The controller of a prosthetic hand sits in a case on the forearm, and the case needs its lid. Datum: middle of the case's wrist-side end, at the height of its rim.

The case is 62 mm long and 32 wide, with 3 mm corners; its walls are 1.5 mm, the wrist-side one 2 mm. The circuit board's top lies 5 mm below the rim and must be held down. Case floor and board have 2.2 mm holes, 22.5 mm back on the centreline and 55.5 mm back, 4 mm to the little-finger side. A rubber key for a 9 mm hole in a 2 mm wall goes 31 mm back, on the centreline; its head, 10 mm across, stands 0.6 mm proud, and it switches the hand off, so a sleeve or table edge must not press it. A 2 mm light pipe goes 39 mm back. Behind the wrist-side wall, the flange of a rubber cable sheath, 21 mm wide and 1.2 thick, stands 0.5 mm above the rim. The outer face should be free of screws. 200 a year.

Everything is fastened from below, so the outside stays smooth: two posts, 5.4 mm across, reach 5 mm down to the board and hold M2 heat-set inserts. Screws through case floor and board then clamp all three together.

The lid is a 2 mm plate, as the key asks, printed in PA12. At 200 a year a mould would not pay, and nylon takes the inserts and knocks well. The outer edge is rounded for sleeves.

Round the key's hole stands a guard ring, 13 mm outside and 1.2 mm high. It ends 0.6 mm above the key, so a fingertip reaches it and a flat edge does not.

Underneath, a lip 1 mm thick and 1.2 mm deep centres the lid, with 0.2 mm of play to the walls. It is left open at the cable sheath. There a groove 0.6 mm deep takes the top of the sheath's flange. The light pipe has a 2.2 mm hole.

The model, in CadQuery:

```python
"""Band lid. The origin lies 34.5 mm below the datum; X points to the wrist, Y to the thumb side, Z out of the case."""

import cadquery as cq

M2 = 2
M3 = 3
INSERT_D = {M2: 3, M3: 4}
BAND_LENGTH = 62
CASE_WIDTH = 32
CASE_TOP = 34.5
CASE_WALL, CASE_CORNER, LID_THICK = 1.5, 3, 2
PORT_WALL = 2
BELLOWS_FLANGE = (21, 8)
BELLOWS_WALL = 1.2
BOARD_Z, BOARD_THICK = 28.3, 1.2
BOARD_TOP = BOARD_Z + BOARD_THICK
BOARD_SCREWS, BOSS_D = [(-22.5, 0), (-55.5, -4)], 5.4
BUTTON_X = -BAND_LENGTH / 2
BUTTON_D = 9
GUARD_D, GUARD_HEIGHT = (10.6, 13), 1.2  # a rim that stands above the button
LAMP_AT, LAMP_D = (-39, 0), 2

top_plane = cq.Workplane("XY", origin=(0, 0, CASE_TOP))
board_plane = cq.Workplane("XY", origin=(0, 0, BOARD_TOP))

lid = (
    top_plane.center(-BAND_LENGTH / 2, 0)
    .rect(BAND_LENGTH, CASE_WIDTH)
    .extrude(LID_THICK)
    .edges("|Z")
    .fillet(CASE_CORNER)
    .faces(">Z")
    .edges()
    .fillet(1.2)
)

# locating lip, open at the bellows
lip_length = BAND_LENGTH - PORT_WALL - CASE_WALL - 0.4
lip_width = CASE_WIDTH - 2 * CASE_WALL - 0.4
lip_plane = top_plane.center(-PORT_WALL - 0.2 - lip_length / 2, 0)
lip = (
    lip_plane.rect(lip_length, lip_width)
    .extrude(-1.2)
    .edges("|Z")
    .fillet(1.4)
    .cut(lip_plane.rect(lip_length - 2, lip_width - 2).extrude(-1.2).edges("|Z").fillet(0.4))
    .cut(top_plane.rect(10, BELLOWS_FLANGE[0] + 2).extrude(-1.2))
)
lid = lid.union(lip)

# for M2 heat-set inserts
lid = lid.union(board_plane.pushPoints(BOARD_SCREWS).circle(BOSS_D / 2).extrude(CASE_TOP - BOARD_TOP))
lid = lid.cut(board_plane.pushPoints(BOARD_SCREWS).circle(INSERT_D[M2] / 2).extrude(4.5))

lid = lid.cut(
    cq.Workplane("XY")
    .box(BELLOWS_WALL + 0.4, BELLOWS_FLANGE[0], 1.2)
    .translate((-PORT_WALL - BELLOWS_WALL / 2 - 0.2, 0, CASE_TOP))
)

guard = (
    cq.Workplane("XY", origin=(BUTTON_X, 0, CASE_TOP + LID_THICK))
    .circle(GUARD_D[1] / 2)
    .circle(GUARD_D[0] / 2)
    .extrude(GUARD_HEIGHT)
    .faces(">Z")
    .edges()
    .fillet(0.4)
)
lid = lid.union(guard)

lid = lid.cut(top_plane.pushPoints([(BUTTON_X, 0)]).circle(BUTTON_D / 2).extrude(LID_THICK))
lid = lid.cut(top_plane.pushPoints([LAMP_AT]).circle(LAMP_D / 2 + 0.1).extrude(LID_THICK))

result = lid
```
